Background: a robot's resolver board sits behind a steel connector panel, inside a casting where cables are pulled about and damp gets in. It needs a closed cover with its own sockets.

Requirements, from the board's centre:
- Board 160 × 76 × 1.6 mm, held 9 mm off the panel.
- Six M12 panel sockets, each with an M16 neck, a 19 mm hexagon reaching 8 mm inside, and a 150 mm pigtail. They sit over the board's plugs at x −60, −30, 0, 30, 60 with y −22, and at (58, 25).
- The pigtails are plugged in first and must fold into the space over the board.
- Neighbouring fittings leave x ±104, y −54 to 48.
- IP65 against the flat panel, with a gasket 1.6 mm thick when squeezed.
- 400 a year.

A box milled from one block has no seams to seal, and 400 a year does not call for a mould. I use 6061-T6, clear-anodised.

The outside is 196 × 92 × 48 mm. The room inside is 170 × 80 × 44, which clears the board by 5 mm at the ends and 2 mm at the sides. With the gasket, 35 mm remain above the board; the sockets take 8, and the pigtails fold into the other 27.

The end walls are 13 mm thick because the four M4 threads sit in them, at x ±91.5 and y ±30. The screws thus stay outside the sealed room. The long walls are 6 mm, enough for a continuous gasket face. The roof is 4 mm, with 16.2 mm holes for the sockets. The room's corners have a 9 mm radius, so a stout cutter can reach the full depth, and the board's square corners still clear them. The block is machined on a foot of stock that is faced off last.

The model, in CadQuery:

```python
"""Board box. X and Y are measured from the board's centre; Z = 0 is the open rim, which lies on the gasket, and Z points away from the panel."""

import math
import cadquery as cq

PITCH = {4: 0.7}


def grid(us, vs):
    return [(u, v) for u in us for v in vs]


def both(size):
    return -size, size


BOARD_PLUGS, BOARD_INLET = grid(range(-60, 61, 30), [-22]), (58, 25)
BOARD_BOX, BOARD_ROOM = (196, 92, 48), (170, 80, 44)  # outside and inside; the sockets' 150 mm pigtails are plugged in first, and fold over the board
LEAD_SOCKET = (16, 6, 8)


def slab(size, radius):
    """A block with rounded upright edges, standing on Z = 0."""
    return cq.Workplane("XY").box(*size, centered=(True, True, False)).edges("|Z").fillet(radius)


def pilot_hole(size, depth):
    """Diameter and full depth of the drill that goes first."""
    return round(size - PITCH[size] + 0.01, 1), depth + 3 * PITCH[size]


def tapped(at, size, depth):
    """Cutters for blind tapped holes that go up from Z = 0."""
    core, deep = pilot_hole(size, depth)
    cutter = (
        cq.Workplane("XZ")
        .polyline([
            (0, 0),
            (size / 2, 0),
            (size / 2, depth),
            (core / 2, depth),
            (core / 2, deep),
            (0, deep + core / 2 * math.tan(math.radians(20))),
        ])
        .close()
        .revolve(360, (0, 0), (0, 1))
        .val()
    )
    return cq.Workplane("XY").pushPoints(at).eachpoint(lambda loc: cutter.moved(loc))


box = slab(BOARD_BOX, 8).cut(slab(BOARD_ROOM, 9))
box = box.cut(tapped(grid(both(91.5), both(30)), 4, 9))
box = (
    box.copyWorkplane(cq.Workplane("XY", origin=(0, 0, BOARD_BOX[2])))
    .pushPoints([*BOARD_PLUGS, BOARD_INLET])
    .hole(LEAD_SOCKET[0] + 0.2, BOARD_BOX[2] - BOARD_ROOM[2])
)

result = box
```
